Under a boring mill's column, two pairs of bevel gears in a greased chamber drive two upright shafts. Design the plate that closes the chamber and holds both shafts' bearing sleeves. Twenty a year.

The datum is the front shaft's axis on the bed's flat seat; the other shaft is 140 behind.

- Chamber opening: 71 to each side, from 65 in front to 210 behind.
- Sleeves: spigot 80, flange 108 on top with three M6 on a 94 circle.
- Column: lowered on afterwards. Its recess ends 106 to the left, 90 in front and 235 behind. It overhangs whatever lies more than 81 left or 210 behind, 30 above the seat.

One shaft works at a time. At 98 N m its gear pushes sideways with 98 / 0.034 = 2.9 kN, at a bearing up to 122 below the seat. Fitters grease and inspect the gears with the column standing.

Both sleeves sit in one plate, so a single boring set-up fixes their 140 mm spacing. The blank is flame-cut from 30 mm S235 and milled on both faces to 25 mm, as rolled plate isn't flat enough to hold the sleeves square to the seat. Then it is bored, drilled, reamed and tapped.

At 202 x 315 mm it laps the opening by 30 mm at the sides and 20 at the ends, and stays 5 mm inside the column's recess.

The side force tips the plate with 2.9 kN x 0.122 m = 354 N m. Across 172 mm between the screw rows that is 2.1 kN, shared by two M12 screws. Their heads are sunk 15 mm, as the column passes only 5 mm over some of them. The M6 threads end 15 mm deep, so grease can't creep out through them.

Two 10 mm dowels at opposite sides keep the gears' alignment once it is set.

Two holes for grease nipples and a G1/2 look hole lie to the right of the sleeves, where the column leaves them open.

The part in build123d (millimetres):

```python
"""Foot plate. Closes the mitre chamber and carries the bearing sleeves of the two upright shafts.

The origin is the whole machine's: the front shaft's axis meets the bed's seat at (-174, 1490, 500). x points right, y to the rear and z up.
"""

import math
from typing import NamedTuple
from build123d import *

PX = Vector(1, 0, 0)
UP = Vector(0, 0, 1)
DOWN = -UP
G_HALF = 20.955
SEAT_Z = 500
FEED_Z = 400
OUTPUTS = {"w": (0, FEED_Z), "x": (96, FEED_Z), "z": (-174, FEED_Z), "y": (-174, FEED_Z - 96)}
UPRIGHT_X, Y_SCREW_Y, COLUMN_SHAFT_Y = OUTPUTS["y"][0], 1490, 1630
APEX = {"y": Vector(UPRIGHT_X, Y_SCREW_Y, OUTPUTS["y"][1]), "z": Vector(UPRIGHT_X, COLUMN_SHAFT_Y, FEED_Z)}
FOOT_PLATE_X, FOOT_PLATE_Y, FOOT_PLATE_T = (-275, -73), (1405, 1720), 25
CHAMBER_NIPPLES, CHAMBER_PLUG = [(-110, apex.Y + 35) for apex in APEX.values()], (-116, 1590)  # one beside each pair, and a look hole that lets old grease out


def length(span):
    return span[1] - span[0]


def inset(span, by):
    return (span[0] + by, span[1] - by)


def at_angle(radius, angle, centre=(0, 0)):
    return (centre[0] + radius * math.cos(math.radians(angle)), centre[1] + radius * math.sin(math.radians(angle)))


def place(at, axis=UP, toward=None):
    """The place of a piece whose z lies along axis, and whose x (its keyway) points toward."""
    if toward is None:
        toward = PX if abs(axis.Z) > 0.9 else UP - axis * axis.Z
    return Plane(Vector(at), x_dir=toward, z_dir=axis).location


def at_z(axis, z):
    return Vector(*axis, z)


def block(x, y, z, radius=0, along=Axis.Z):
    (x0, x1), (y0, y1), (z0, z1) = sorted(x), sorted(y), sorted(z)
    solid = Solid.make_box(x1 - x0, y1 - y0, z1 - z0, Plane((x0, y0, z0)))
    return solid.fillet(radius, solid.edges().filter_by(along)) if radius else solid


def round_z(d, axis, span):
    return Solid.make_cylinder(d / 2, abs(length(span)), Plane(at_z(axis, min(span))))


def outline(points):
    return Face(Wire.make_polygon(points))


def spun(profile):
    """A solid of revolution about z from (radius, z) points."""
    return Solid.revolve(outline([(r, 0, z) for r, z in profile]), 360, Axis.Z)


def turned(start, *steps, bore=0, edge=0):
    """Steps of (diameter, up to z) from z = start, with a chamfer on both ends."""
    profile, z = [], start
    for d, end in steps:
        profile += [(d / 2, z), (d / 2, end)]
        z = end
    if edge:
        first, last = profile[0][0], profile[-1][0]
        profile = [(first - edge, start), (first, start + edge), *profile[1:-1], (last, z - edge), (last - edge, z)]
    return spun([(bore / 2, start), *profile, (bore / 2, z)])


def join(*solids):
    add(list(solids))


def cut(*solids):
    add(list(solids), mode=Mode.SUBTRACT)


CLEARANCE = {4: 4.5, 5: 5.5, 6: 6.6, 8: 9, 10: 11, 12: 13.5, 16: 17.5, 24: 26}
COUNTERBORE = {4: 8, 5: 10, 6: 11, 8: 15, 10: 18, 12: 20, 16: 26, 24: 40}


class Screws(NamedTuple):
    """A set of like screws: seats lie under the heads, way is where the shanks point, grip is what they clamp."""
    d: int
    long: int
    way: Vector
    seats: list
    grip: float
    sunk: float = 0
    button: bool = False
    headless: bool = False

    def holes(self, series=CLEARANCE):
        steps = [(COUNTERBORE[self.d], 0)] if self.sunk else []
        hole = turned(-self.sunk, *steps, (series[self.d], self.grip))
        return [place(seat, self.way) * hole for seat in self.seats]

    def taps(self):
        hole = round_z(self.d, (0, 0), (self.grip, self.long + self.d / 2))
        return [place(seat, self.way) * hole for seat in self.seats]

    def only(self, *indices):
        return self._replace(seats=[self.seats[k] for k in indices])

    def at(self, *places):
        """The same set on copies of its piece, which all face one way."""
        way = (places[0] * Pos(self.way)).position - places[0].position
        return self._replace(way=way, seats=[(p * Pos(Vector(seat))).position for p in places for seat in self.seats])


class Dowels(NamedTuple):
    """Pins across a joint: tight in the piece that lies along way, a push fit through the one that is so thick."""
    way: Vector
    seats: list
    thick: float
    d: int = 10
    long: int = 40

    def holes(self):
        return [place(seat, self.way) * round_z(self.d + 0.01, (0, 0), (-self.thick, 0)) for seat in self.seats]

    def sockets(self):
        return [place(seat, self.way) * round_z(self.d - 0.02, (0, 0), (0, self.long / 2 + 3)) for seat in self.seats]

    at = Screws.at


def grid(xs, ys, zs):
    return [(x, y, z) for x in xs for y in ys for z in zs]


def ring(d, count, z, start=45):
    return [(*at_angle(d / 2, start + 360 * k / count), z) for k in range(count)]


SLEEVES_AT = [Pos(apex.X, apex.Y, SEAT_Z + FOOT_PLATE_T) for apex in APEX.values()]
SLEEVE_SCREWS = Screws(6, 20, DOWN, ring(94, 3, 8, 0), 8)
FOOT_PLATE_SCREWS = Screws(12, 35, DOWN, grid(inset(FOOT_PLATE_X, 15), inset(FOOT_PLATE_Y, 25), [SEAT_Z + 10]), 10, 15)
FOOT_PLATE_DOWELS = Dowels(DOWN, [(x, y, SEAT_Z) for x, y in zip(inset(FOOT_PLATE_X, 15), inset(FOOT_PLATE_Y, 70))], FOOT_PLATE_T)

with BuildPart() as plate:
    join(block(FOOT_PLATE_X, FOOT_PLATE_Y, (SEAT_Z, SEAT_Z + FOOT_PLATE_T), 10))
    cut(*(where * round_z(80, (0, 0), (-FOOT_PLATE_T, 0)) for where in SLEEVES_AT))
    cut(*(round_z(d, at, (SEAT_Z, SEAT_Z + FOOT_PLATE_T)) for d, at in ((G_HALF, CHAMBER_PLUG), *((8, at) for at in CHAMBER_NIPPLES))))
    cut(*SLEEVE_SCREWS.at(*SLEEVES_AT).taps(), *FOOT_PLATE_SCREWS.holes(), *FOOT_PLATE_DOWELS.holes())

result = plate.part
```
